- Top plate of a robot's turning frame; 150 a year, clean room.
- Datum: turning axis, and z = 0 on the frame bars' upper ends.
- Bars: M5 at (−96.5, ±43.5) and (−96.5, ±65.5), 4 mm dowels at (−96.5, ±54.5). Posts: M5 at (111.8, ±40.7).
- Bearing collar on top: 107 mm outside, 82 bore, four M4 on 93 mm at 45°. An 80 mm tube passes through.
- Two shafts' bearings, 22 × 6 mm, at (20.4, −76.1) and (−92, 0), free to slide axially.
- Lift buffers, 18 × 12 mm, at (−57, ±36), ends at z = −6; 800 N upward together.
- Stop dog from below: blade 22 × 9 mm at radius 109, −48°; two M5, 32 mm apart.
- Slotted switches, M3 at 19 mm: on top at radius 86, 85.3° and 104.7°; below at (−72, −80).
- Room: radius 134; fixed rim at z = 10; carriage rises to z = −7.

Everything here must keep its place relative to the bars, so one plate of 6061, milled on both sides, takes all of it. At 256 mm across it turns 6 mm clear of the room's wall. At 8 mm thick it passes 2 mm under the fixed rim, which is why the frame screws are countersunk flush.

The buffers set the strength. They push 800 N upward about 31 mm from the bars' edge. Over the 165 mm of plate left beside the screw's bearing, that is 24,800 / 1,760 = 14 MPa. Each buffer sits in a pocket 6 mm deep, which leaves it standing out by the 6 mm asked. The pocket's 2 mm floor is the weakest spot: 400 N on an 18 mm buffer is 1.57 MPa, and 0.75 × 1.57 × (10.5 / 2)² = 32 MPa.

The collar is centred in a recess 2 mm deep. The two shaft bearings get 22.01 mm through bores, loose enough to slide as the shafts lengthen. The dog's blade stands through a close slot, so two screws only hold it up. A 10 mm hole under each top switch passes its lead.

CAD program (CadQuery, mm):

```python
"""Upper disc."""

import math
import cadquery as cq

RING_PRESS = 0.01
B6900_OUTSIDE = 22
LEAD_IN = 0.5
PILOT_PLAY, DOWEL_PLAY = 0.04, 0.02
BUFFER_POCKET = 21
RECESS = 2  # depth of the pilot recesses
THETA_SWITCH_R, THETA_SWITCH_ANGLE, THETA_SWITCH_SPLAY = 86, 95, 9.7  # they trip 0.5 degrees past the range
THETA_STOP_R = 109
DOG_ANGLE = -48
DOG_BLADE = (22, 9, 24)
DOG_PITCH = 32
CAGE_R = 128
DISC_T = 8
POST_R = 119
POST_ANGLE = 20
BAR_X = (-105, -88)
BAR_Y = (36, 73)
SPLINE = (20.4, -76.1)
SCREW = (-92, 0)
COLLAR_D = 107
COLLAR_BORE = 82
COLLAR_PCD = 93
Z_SWITCH = (-72, -80)
HIGH_BUFFERS = [(-57, -36), (-57, 36)]
Z_BUFFER_SINK = 6
SWITCH_PITCH = 19
CLEARANCE = {3: 3.4, 4: 4.5, 5: 5.5, 6: 6.6}
COUNTERSINK = 2.24  # ISO 10642 head, in diameters


def polar(r, angle, centre=(0, 0)):
    return centre[0] + r * math.cos(math.radians(angle)), centre[1] + r * math.sin(math.radians(angle))


def ring(d, count, start=0, centre=(0, 0)):
    return [polar(d / 2, start + 360 * k / count, centre) for k in range(count)]


POSTS = [polar(POST_R, side * POST_ANGLE) for side in (-1, 1)]
BAR_MID = (sum(BAR_X) / 2, sum(BAR_Y) / 2)
BAR_SCREW_OFFSET = 11
BAR_SCREWS = [(BAR_MID[0], side * BAR_MID[1] + k * BAR_SCREW_OFFSET) for side in (-1, 1) for k in (-1, 1)]
BAR_DOWELS = [(BAR_MID[0], side * BAR_MID[1]) for side in (-1, 1)]
DOG_SCREWS = ring(DOG_PITCH, 2, DOG_ANGLE + 90, polar(THETA_STOP_R, DOG_ANGLE))
THETA_SWITCH_ANGLES = [THETA_SWITCH_ANGLE + side * THETA_SWITCH_SPLAY for side in (-1, 1)]
THETA_SWITCHES = [polar(THETA_SWITCH_R, a) for a in THETA_SWITCH_ANGLES]
SWITCH_SCREWS = [
    p for a, centre in zip(THETA_SWITCH_ANGLES, THETA_SWITCHES) for p in ring(SWITCH_PITCH, 2, a, centre)
] + ring(SWITCH_PITCH, 2, 0, Z_SWITCH)

# disc with the collar's bore and pilot
upper = cq.Workplane("XY").circle(CAGE_R).circle(COLLAR_BORE / 2).extrude(DISC_T)
upper = (
    upper.faces(">Z").workplane(origin=(0, 0, 0))
    .circle((COLLAR_D + PILOT_PLAY) / 2).cutBlind(-RECESS)
    .faces(">Z").edges(cq.selectors.RadiusNthSelector(0)).chamfer(LEAD_IN)
)

# bearing seats, with their lead-in underneath
upper = (
    upper.faces(">Z").workplane(origin=(0, 0, 0))
    .pushPoints([SPLINE, SCREW]).hole(B6900_OUTSIDE + RING_PRESS)
    .faces("<Z").edges(cq.selectors.RadiusNthSelector(0)).chamfer(LEAD_IN)
)

# buffer pockets and collar screws, from below
upper = (
    upper.faces("<Z").workplane(origin=(0, 0, 0))
    .pushPoints(HIGH_BUFFERS).circle(BUFFER_POCKET / 2).cutBlind(-Z_BUFFER_SINK)
)
upper = (
    upper.faces("<Z").workplane(origin=(0, 0, 0))
    .pushPoints(ring(COLLAR_PCD, 4, 45)).cskHole(CLEARANCE[4], COUNTERSINK * 4, 90)
)

# slot for the dog's blade
dog_slot = (
    cq.Workplane("XY")
    .box(DOG_BLADE[0] + 0.2, DOG_BLADE[1] + 0.2, DISC_T, centered=(True, True, False))
    .edges("|Z").fillet(3.2)
    .translate((THETA_STOP_R, 0, 0))
    .rotate((0, 0, 0), (0, 0, 1), DOG_ANGLE)
)
upper = upper.cut(dog_slot)

# bars, posts and dog
upper = (
    upper.faces(">Z").workplane(origin=(0, 0, 0))
    .pushPoints(BAR_SCREWS + POSTS + DOG_SCREWS).cskHole(CLEARANCE[5], COUNTERSINK * 5, 90)
)
upper = upper.faces(">Z").workplane(origin=(0, 0, 0)).pushPoints(BAR_DOWELS).hole(4 + DOWEL_PLAY)

# switches
upper = upper.faces(">Z").workplane(origin=(0, 0, 0)).pushPoints(SWITCH_SCREWS).hole(3)
upper = upper.faces(">Z").workplane(origin=(0, 0, 0)).pushPoints(THETA_SWITCHES).hole(10)  # a lead's plug passes them

result = upper
```
